Padding for the front and rear of a ramming robot, in two equal lengths one above the other.

- Backing board: 127 mm high. It is 701 mm long, and the side boards' ends lie flush beside it, so the flat face behind the padding runs 725 mm between the side boards' outer faces.
- The same padding goes round the sides, and the corners must be filled without a gap.
- A tight cloth cover goes over it all.
- The robot weighs 41 kg and hits walls at 4.1 m/s. Padding may stand out up to 70 mm from the board.
- Replaced when worn; 3,200 a year.

The padding has to absorb ½ × 41 × 4.1² = 345 J. Two round lengths, 63.5 mm across, exactly fill the 127 mm height and stay within the 70 mm depth. Over 63.5 mm the mean force is at least 5.4 kN. Spread over the whole front, this is about 0.05 MPa, and more in practice, as foam can't flatten to nothing. Soft upholstery foam gives less than 0.01 MPa and would go solid with most of the blow still to come. The stock must be closed-cell polyethylene foam that gives at least 0.1 MPa at half its thickness.

I use hollow stock with a bore of 19.5 mm. The bore lets the foam flatten further before it goes solid. Round stock also gives the cloth a smooth curve to lie on.

Both ends are cut at 45 degrees. The length is 725 mm along this face and 852 mm on the outside, so it meets the side padding on the corner's diagonal and leaves no gap. A square cut would leave the corner open or need a filler piece. Sawing needs only a mitre stop. Changing a worn length takes longer: the cover is stapled to the boards and stitched at the corners, so it must first be opened, and closed again afterwards.

CAD program (OpenSCAD, mm):

```openscad
// End foam: one length along x, its own axis on y = z = 0. The board's outer face lies at z = FOAM_D / 2, and the bumper's outside toward -z.

$fn = 96;

IN = 25.4;
BOARD_T = 18;
BOARD_Y = 344.5;
FOAM_D = 2.5 * IN;
FOAM_WALL = 22;

PAD = BOARD_T + FOAM_D;

// The plan of a length that is half long at z = 0, and mitred at both ends.
module mitres(half, reach) {
    polygon([
        [half + reach, -reach],
        [half - reach, reach],
        [-(half - reach), reach],
        [-(half + reach), -reach]
    ]);
}

module foam(half) {
    intersection() {
        rotate([90, 0, 90])
            linear_extrude(height = 2 * (half + 2 * PAD), center = true)
                difference() {
                    circle(r = FOAM_D / 2);
                    circle(r = FOAM_D / 2 - FOAM_WALL);
                }
        rotate([90, 0, 0])
            linear_extrude(height = 2 * FOAM_D, center = true)
                mitres(half + PAD - FOAM_D / 2, FOAM_D);
    }
}

foam(BOARD_Y);
```
